We need the piece that carries both steered front wheels under a small teaching car's deck. Datum: middle of the front axle; x rearward, y right, z up.

- Deck underside at z 13.5, with 3.4 mm holes at y ±19 and ±35.
- Kingpins at y ±35: M3 screws in spacers 5 mm across and 25 long, top ends at the deck.
- Knuckles turn on the spacers, from z -9.25 to 10.25, 12 mm across. Each has an 8 mm wide arm pointing back and 12.6 degrees inboard. Normal lock is 28 degrees inward; stop it before 32.
- The servo fills y ±10 down to z 9. Its horn turns about x 1.5, y 0, down to z 1, and its M3 screw (head 5.6 mm) is driven from below.
- Links sweep everything behind x 8.

Hard landings push each wheel up with 16 N, 22 mm outboard of its kingpin. Indoor use, 300 a year.

The beam has to hold two kingpins upright and leave the middle free for the servo. I make it as two forks joined by a 4 mm bar, printed in PETG on its front face, so that the layers run round both forks instead of across their corners.

The landing moment is 16 x 22 = 352 N mm, which the two arms of a fork share as a couple of about 16 N. The upper arm is only 3 mm thick because the deck backs it. A 20 mm gap leaves the knuckle 0.25 mm above and below.

Each spacer drops through the upper arm and sits 2 mm deep in the lower one, so the screw clamps the spacer and the knuckle stays free. The posts, 8 mm wide, take heat-set inserts for the deck screws. Their rear corners also meet the knuckle's arm at about 30 degrees. A 6.4 mm hole in the bar passes the horn's screw and its driver. At 14 mm deep, the beam ends at least 1 mm short of the links.

The part in CadQuery (millimetres):

```python
"""Axle beam. Two forks for the knuckles, tied under the servo; its posts stop the inner wheel at 30 degrees. Origin on the front axle."""

import cadquery as cq

SIDES = (-1, 1)
M3_HOLE = 3.4
INSERT_D, INSERT_L = 4, 4  # M3 heat-set insert
INSERT_ROOM = 7.5  # depth for the screw's tip
LEAD_IN = 0.4
TYRE_D = 65
AXLE_Z = TYRE_D / 2
PLATE_T, DECK = 3, 49
BELLY = DECK - PLATE_T
SERVO_X = 1.5
KINGPIN_Y = 35
BEAM_W, BEAM_ARM_T, BEAM_BAR_T, BEAM_TIP = 14, 3, 4, 7
BEAM_POST_Y, BEAM_POST_W = 19, 8
FORK_GAP, DRIVER_HOLE_D = 20, 6.4
SLEEVE_L = 25
SLEEVE_SEAT_D = 5.2
FORK_TOP = BELLY - BEAM_ARM_T
FORK_BOTTOM = FORK_TOP - FORK_GAP
KINGPINS = [(0, s * KINGPIN_Y) for s in SIDES]
BEAM_SCREWS = [(0, s * BEAM_POST_Y) for s in SIDES]


def insert_pocket(d=INSERT_D, length=INSERT_L, tip=M3_HOLE, room=INSERT_ROOM):
    """The seat of a heat-set insert below z = 0, with its lead-in and room for the screw's tip."""
    return (
        cq.Workplane("XZ")
        .polyline([
            (0, 0),
            (d / 2 + 0.3, 0),
            (d / 2, -0.3),
            (d / 2, -length),
            (tip / 2, -length),
            (tip / 2, -room),
            (0, -room),
        ])
        .close()
        .revolve(360, (0, 0), (0, 1))
    )


top, bottom, tip = BELLY - AXLE_Z, FORK_BOTTOM - BEAM_BAR_T - AXLE_Z, KINGPIN_Y + BEAM_TIP

beam = cq.Workplane("XY").box(BEAM_W, 2 * tip, top - bottom).translate((0, 0, (top + bottom) / 2))
servo_bay = (
    cq.Workplane("XY")
    .box(BEAM_W, 2 * BEAM_POST_Y - BEAM_POST_W, 2 * FORK_GAP)
    .edges("|X").fillet(5)
)
beam = beam.cut(servo_bay.translate((0, 0, bottom + BEAM_BAR_T + FORK_GAP)))
fork = cq.Workplane("XY").box(BEAM_W, tip, FORK_GAP).edges("|X").fillet(1.5)
for s in SIDES:
    beam = beam.cut(fork.translate((0, s * (BEAM_POST_Y + BEAM_POST_W / 2 + tip / 2), bottom + BEAM_BAR_T + FORK_GAP / 2)))

beam = beam.edges("|Z and (<Y or >Y)").chamfer(4)
mouths = beam.edges("|X and (<Y or >Y)").filter(lambda e: bottom + 1 < e.Center().z < top - 1)
beam = mouths.chamfer(0.8)

beam = (
    beam.copyWorkplane(cq.Workplane("XY", origin=(0, 0, top)))
    .pushPoints(KINGPINS)  # each sleeve drops through the upper arm onto a seat in the lower
    .cboreHole(M3_HOLE, SLEEVE_SEAT_D, SLEEVE_L)
    .pushPoints([(SERVO_X, 0)])
    .hole(DRIVER_HOLE_D)  # passes the horn's screw and its driver
)

lead_in = cq.Workplane(
    obj=cq.Solid.makeCone(SLEEVE_SEAT_D / 2, SLEEVE_SEAT_D / 2 + LEAD_IN, LEAD_IN, pnt=cq.Vector(0, 0, -LEAD_IN))
)
for x, y in KINGPINS:
    for z in (top, FORK_BOTTOM - AXLE_Z):
        beam = beam.cut(lead_in.translate((x, y, z)))

for x, y in BEAM_SCREWS:
    beam = beam.cut(insert_pocket().translate((x, y, top)))

result = beam
```
